This housing sits on a drone's payload plate and covers its twist lock. Datum: port axis, z = 0 on the plate's top, angles anticlockwise from above, 90° aft.

- Plate: M2.5 screws from below at radius 21.2, at 35°, 155° and 275°.
- Payload: three lugs, out to radius 18, rise through the plate and turn 60°. The plate carries the weight.
- Two 3 mm stop pins point inward at 169° and 185°, z = 2.5.
- Contact block: 26 mm across, z = 11.5 to 20.5.
- Lock lever: 6 mm thick, lying on the plate. It turns on a 2.5 mm pin at radius 21.2, 110°; its catch reaches 9.6 mm sideways from the pin into the lugs' path. A 3.8 mm spring, 8.4 mm long, pushes its tail outward, 9 mm to the pin's other side.
- Leads leave aft at z = 17.4 through a grommet for a 6 mm hole.

Room: 24.5 mm high; radius 28 at z = 14. Rain falls from above. 1,000 a year.

Nearly everything here is round about one axis, so I turn the port from 6061 bar and anodise it.

It is bored from below to 37 mm, which clears the lugs by 0.5 mm. A seat of 26.1 mm above takes the contact block. The roof is closed and 1.5 mm thick, so rain can't reach the contacts. Around the block a neck of 33 mm is enough; lower down the body is 48 mm across. That leaves a 5.5 mm wall, thick enough for M2.5 threads 7 mm deep and for the lever's pin.

The lever works through a slot milled in the wall, 15.1 mm wide and 6.2 mm high, so it has 0.1 mm of play above and below. Beside the slot a 4 mm pocket holds the spring. The holes for the stop pins and the lever's pin are 0.02 mm under size, for a press fit. The leads' hole goes through the neck, above the body's shoulder.

The port is 22 mm high and stays 2.5 mm under the limit.

CAD program (CadQuery, mm):

```python
"""Payload port. Shut on top against the rain; its leads leave the neck at the rear."""

import math
import cadquery as cq

TIGHT = 0.02
DOWEL_D = 3
PORT_D = 48
PORT_H = 14
NECK_D = 33
NECK_H = 8
PORT_BORE = 37
PORT_SCREW_R, PORT_SCREW_ANGLE, CONTACT_D = 21.2, 35, 26
PORT_LEAD_Z = 17.4
PORT_LEAD_D = 6
STOP_ANGLES = (169, 185)
STOP_Z = 2.5
LEVER_ANGLE = 20
LEVER_T = 6
LEVER_PLAY = 0.1
LEVER_PIVOT = (0, 21.2)
LEVER_PIN = (2.5, 14, 2)
LEVER_SLOT = (-10.5, 4.6)
SPRING_X, SPRING_YS, SPRING_HOLE = 9, (18, 26.4), 4


def polar(r, degrees):
    return r * math.cos(math.radians(degrees)), r * math.sin(math.radians(degrees))


PORT_SCREWS = [polar(PORT_SCREW_R, PORT_SCREW_ANGLE + 120 * k) for k in range(3)]

LEVER_PIN_AT = polar(LEVER_PIVOT[1], 90 + LEVER_ANGLE)
PORT_ROOF, PORT_THREAD = 1.5, 7
PORT_TOP, SLOT_H = PORT_H + NECK_H, LEVER_T + 2 * LEVER_PLAY
PORT_OUTSIDE = [(PORT_D / 2 - 0.4, 0), (PORT_D / 2, 0.4), (PORT_D / 2, PORT_H - 1), (PORT_D / 2 - 1, PORT_H), (NECK_D / 2, PORT_H), (NECK_D / 2, PORT_TOP - 0.6), (NECK_D / 2 - 0.6, PORT_TOP)]
PORT_INSIDE = [(CONTACT_D / 2 + 0.05, PORT_TOP - PORT_ROOF), (CONTACT_D / 2 + 0.05, PORT_H - PORT_ROOF), (PORT_BORE / 2, PORT_H - PORT_ROOF), (PORT_BORE / 2, 0.5), (PORT_BORE / 2 + 0.5, 0)]


def cross_hole(angle, z, d):
    """A hole outward through the wall at an angle around the port."""
    return (
        cq.Workplane("YZ", origin=(CONTACT_D / 2 - 0.5, 0, z))
        .circle(d / 2)
        .extrude(PORT_D)
        .rotate((0, 0, 0), (0, 0, 1), angle)
    )


port = (
    cq.Workplane("XZ")
    .polyline([*PORT_OUTSIDE, (0, PORT_TOP), (0, PORT_TOP - PORT_ROOF), *PORT_INSIDE])
    .close()
    .revolve(360, (0, 0, 0), (0, 1, 0))
)

screw_holes = cq.Workplane("XY").pushPoints(PORT_SCREWS).circle(2.5 / 2).extrude(PORT_THREAD)
pin_hole = cq.Workplane("XY").center(*LEVER_PIN_AT).circle((LEVER_PIN[0] - TIGHT) / 2).extrude(PORT_H)
port = port.cut(screw_holes).cut(pin_hole)

lever_slot = (
    cq.Workplane("XY")
    .box(LEVER_SLOT[1] - LEVER_SLOT[0], PORT_D, SLOT_H, centered=False)
    .translate((LEVER_SLOT[0], 0, 0))
    .rotate((0, 0, 0), (0, 0, 1), LEVER_ANGLE)
)
spring_seat = (
    cq.Workplane("XZ", origin=(SPRING_X, SPRING_YS[0], SLOT_H / 2))
    .circle(SPRING_HOLE / 2)
    .extrude(-PORT_D)
    .rotate((0, 0, 0), (0, 0, 1), LEVER_ANGLE)
)
port = port.cut(lever_slot).cut(spring_seat)

for angle, z, d in [*((angle, STOP_Z, DOWEL_D - TIGHT) for angle in STOP_ANGLES), (90, PORT_LEAD_Z, PORT_LEAD_D)]:
    port = port.cut(cross_hole(angle, z, d))

result = port
```
